Body of a robot's elbow joint: it holds the drive and hangs on the upper arm. Datum: joint axis z, with z = 0 at the output face.

- Shaft seal: 158 mm outside, 8 wide, from z = 1.
- Drive: goes in from the output face. Its front part, 142 mm across, ends on a seat at z = 58; a 122 mm pilot passes through. Twelve M5 screws on a 132 circle, the first at 15°, pull it up.
- Behind the seat: motor, brake and a 124 mm circuit board, with leads beside them.
- Upper arm: a spigot of 145 mm, 19.5 long, square to the joint axis at z = 92. Its shoulder is 160 mm from that axis. It has twelve radial M6 threads 10 mm from the shoulder, the first at 15°, and at the same depth a 6 mm pin toward +z.
- Rubber band: 34 mm wide, stretched over the 160 mm outside of the socket up to the arm's shoulder. It covers the screws and the pin.
- Cap: 172 mm across, its seat tilted by 11°, crossing the axis at z = 180 and highest on the arm's side.

Peak torque 459 N m. IP54. Yearly: 120.

A hollow tee with an inner flange would waste most of a solid block, and 120 a year don't pay for a die. So it is sand-cast in A356 with one core and milled in three set-ups.

The barrel is 172 mm across, like the cap, with 4.5 mm walls. That leaves 163 mm inside, enough for leads beside the 124 mm board. In the branch, 160 mm outside and 151 inside, the peak torque causes 459,000 / 83,000 = 5.5 MPa in bending. Casting sets the wall, not strength.

Metal is added only where it works: a ring for the seal, a 13 mm thick flange that takes the M5 threads, and a socket with a 7.5 mm wall for the countersunk heads. Twelve M6 then see about 459 / (0.0725 × 6) = 1,055 N at most in bending.

An open slot in the socket's mouth receives the pin, so the arm slides straight in. A 10 mm radius rounds the seam between branch and barrel.

The part in CadQuery (millimetres):

```python
"""Elbow housing."""

import math
import cadquery as cq

LEAD = 0.5  # lead-in chamfer
STOCK = 2.5  # a side, on the castings' machined faces
CLEAR = {6: 6.6}
SUNK_HEAD = 2.24  # ISO 10642, times the thread
PIN_PLAY = 0.05  # a dowel is pressed into one piece, and has this play in the other

# Shaft, brake, encoders and board
bearing_w = 12
plate_t = 13
brake_posts = (35, 17)  # under the board, and over it

# One size of joint. z runs along its axis, from the housing's output face toward the cap.
d = 172
wall = 4.5
flange_d = 145  # the output flange, on which the seal runs
seal_d = 158
seal_w = 8
gear_d = 142
ring_pcd = 132
ring_screw = 5
case_z = 50
seat_z = 58
seat_t = 13
pilot_d = 122
stator_l = 42
cap_low = 11  # the cap's depth on the side of the branch
slant = 11

BOARD_T, PLATE_T = 2.4, 5
RING_SCREWS = 12
CAP_BOSS = 11.4
CAP_FOAM_SET = 2.15

bearing_z = case_z + 4
stator_z = bearing_z + bearing_w + 4
case_end = stator_z + stator_l + 4
brake_z = case_end + plate_t
board_z = brake_z + brake_posts[0]
plate_z = board_z + BOARD_T + brake_posts[1]
cap_mid = cap_low + d / 2 * math.tan(math.radians(slant))

# The mouth of a branch: a bore for the next piece's spigot. A close ring of countersunk screws holds it, and their cones take the shear without play.
# One pin in the spigot slides into an open slot and clocks it, so that any joint fits any arm, and comes off once the screws are out.
SOCKET_SINK = 0.5
CLOCK_PIN = 6
socket_d = 160
bore = flange_d
depth = 20
screw = 6
count = 12
slot = depth / 2 + CLOCK_PIN / 2 + 0.5

# A joint's casting: a barrel along z with a branch along x.
branch_z = 92
branch_l = 160
blend = 10
top_post = 10
length = plate_z + PLATE_T + top_post + CAP_BOSS
rim_z = length - cap_mid - CAP_FOAM_SET


def turned(*corners, origin=(0, 0, 0)):
    """A round piece along z, from corners (diameter, z) of half its section."""
    points = [(c / 2, z) for c, z in corners]
    return cq.Workplane("XZ", origin=origin).polyline(points).close().revolve(360, (0, 0, 0), (0, 1, 0))


def branch_turned(*corners):
    """A round piece along the branch, from corners (diameter, distance from the barrel's axis)."""
    points = [(x, c / 2) for c, x in corners]
    return (
        cq.Workplane("XZ", origin=(0, 0, branch_z))
        .polyline(points).close()
        .revolve(360, (0, 0, 0), (1, 0, 0))
    )


def housing_outside():
    barrel = cq.Workplane("XY").circle(d / 2).extrude(length).rotate((0, 0, 0), (0, 0, 1), 180)
    branch = (
        cq.Workplane(cq.Plane(origin=(0, 0, branch_z), xDir=(0, 0, 1), normal=(1, 0, 0)))
        .circle(socket_d / 2)
        .extrude(branch_l)
    )
    # Rounds the seam where a branch meets its barrel.
    return (
        barrel.union(branch)
        .edges()
        .filter(lambda e: e.geomType() == "BSPLINE" and e.BoundingBox().xmin > 0)
        .fillet(blend)
    )


def housing_room(past=1.0):
    """What the sand core leaves, with the flange on which the drive is seated."""
    inside, mouth = d - 2 * wall, seal_d - 2 * STOCK
    r, neck_r, fillet = inside / 2, inside / 2 - 4, 3
    low, high = seat_z - STOCK, seat_z + seat_t
    room = (
        cq.Workplane("XZ")
        .moveTo(0, -past)
        .lineTo(mouth / 2, -past)
        .lineTo(mouth / 2, seal_w + 4)
        .lineTo(r, seal_w + 12)
        .lineTo(r, low - fillet)
        .tangentArcPoint((r - fillet, low), relative=False)
        .lineTo(neck_r, low)
        .lineTo(neck_r, high)
        .lineTo(r - fillet, high)
        .tangentArcPoint((r, high + fillet), relative=False)
        .lineTo(r, length + past)
        .lineTo(0, length + past)
        .close()
        .revolve(360, (0, 0, 0), (0, 1, 0))
    )
    # The cored room of a branch, about its own axis; it narrows to the socket's stock.
    neck = branch_l - depth - 6
    branch = branch_turned(
        (0, 0), (socket_d - 2 * wall, 0), (socket_d - 2 * wall, neck - 12),
        (bore - 2 * STOCK, neck), (bore - 2 * STOCK, branch_l + past), (0, branch_l + past),
    )
    seat = (
        cq.Workplane("XY", origin=(0, 0, low))
        .circle((d - wall) / 2)
        .circle(pilot_d / 2 - STOCK)
        .extrude(high - low)
    )
    return room.union(branch).cut(seat)


# The housing's rear face, slanted so that the cap is a wedge.
tilt = math.radians(slant)
rim_plane = cq.Plane(
    origin=(0, 0, rim_z),
    xDir=(math.cos(tilt), 0, math.sin(tilt)),
    normal=(-math.sin(tilt), 0, math.cos(tilt)),
)
above_rim = cq.Workplane(rim_plane).rect(3 * d, 3 * d).extrude(d)

casting = housing_outside().cut(housing_room()).cut(above_rim)

casting = casting.cut(turned(
    (0, 0), (seal_d + 2 * LEAD, 0), (seal_d, LEAD), (seal_d, seal_w + 1), (gear_d + 2, seal_w + 1), (gear_d + 2, seat_z),
    (pilot_d, seat_z), (pilot_d, seat_z + seat_t), (0, seat_z + seat_t),
))
casting = casting.cut(
    cq.Workplane("XY", origin=(0, 0, seat_z))
    .polarArray(ring_pcd / 2, 180 / RING_SCREWS, 360, RING_SCREWS)
    .circle(ring_screw / 2)
    .extrude(seat_t)
)

casting = casting.cut(branch_turned(
    (0, branch_l - depth), (bore, branch_l - depth), (bore, branch_l - LEAD), (bore + 2 * LEAD, branch_l), (0, branch_l),
))

# The ring of screws of a socket, about the branch's own axis.
mouth = SUNK_HEAD * screw + 2 * SOCKET_SINK
screw_depth = (socket_d - bore) / 2 + 2
countersunk = turned(
    (0, SOCKET_SINK), (mouth + 2 * SOCKET_SINK, SOCKET_SINK), (CLEAR[screw], -(mouth - CLEAR[screw]) / 2),
    (CLEAR[screw], -screw_depth), (0, -screw_depth),
    origin=(branch_l - depth / 2, 0, branch_z + socket_d / 2),
)
for k in range(count):
    casting = casting.cut(countersunk.rotate((0, 0, branch_z), (1, 0, branch_z), 360 / count * (k + 0.5)))

casting = casting.cut(
    cq.Workplane("XY")
    .box(slot, CLOCK_PIN + PIN_PLAY, socket_d - bore, centered=(False, True, True))
    .translate((branch_l - slot, 0, branch_z + (socket_d + bore) / 4))
)

result = casting
```
